An M8 bolt of class 8.8 pulls two plastic jaws together with 10 kN, and I need the nut for it. The nut lies in a moulded boss and bears on glass-filled polyamide round an 8.4 mm hole. That plastic creeps, so keep the pressure below 70 MPa. The boss is a hexagon 20 mm across flats outside and should keep at least 1.5 mm of wall; from the seat to the boss's end there are 9 mm, and something must still fit over the nut to keep it in.

The bolt is tightened to 16 N m with no spanner on the nut. It comes in from the seat's side, where nobody can see the thread. Rain and road salt reach the boss. 300,000 a year, and an assembly machine should not have to tell one end from the other.

Pressure on the plastic decides the width. A common M8 nut, 13 mm across flats, would press with over 110 MPa. At 16 mm across flats the chamfered and countersunk face leaves 160 mm², so 10,000 / 160 = 63 MPa. The boss keeps its wall, and the hexagon stops the nut from turning in its pocket.

It is 8 mm high, which leaves 1 mm of the boss to be folded over it. Both ends are alike: the corners are chamfered by 0.6 mm and the thread is countersunk by 0.3 mm, which helps the unseen bolt to start and lets the nut go in either way up.

The shape has no undercuts, so it is cold headed from C10C steel and pierced, then tapped M8 × 1.25 and zinc coated against the salt.

The model, in build123d:

```python
"""Nut."""

from math import sqrt
from build123d import *

BOLT_D = 8
NUT_AF, NUT_H, NUT_CHAMFER, NUT_SINK = 16, 8, 0.6, 0.3  # wide, to spread 10 kN on the plastic


def hexagon(af, h, edge):
    """A hexagon, chamfered at both ends."""
    with BuildPart() as part:
        Cylinder(af / sqrt(3) + 0.01, h, align=(Align.CENTER, Align.CENTER, Align.MIN))
        chamfer(part.edges().filter_by(GeomType.CIRCLE), edge)
        with BuildSketch():
            RegularPolygon(af / 2, 6, major_radius=False)
        extrude(amount=h, mode=Mode.INTERSECT)
    return part.part


with BuildPart() as nut:
    add(hexagon(NUT_AF, NUT_H, NUT_CHAMFER))
    Hole(BOLT_D / 2)
    chamfer(nut.edges(Select.LAST).filter_by(GeomType.CIRCLE), NUT_SINK)

result = nut.part
```
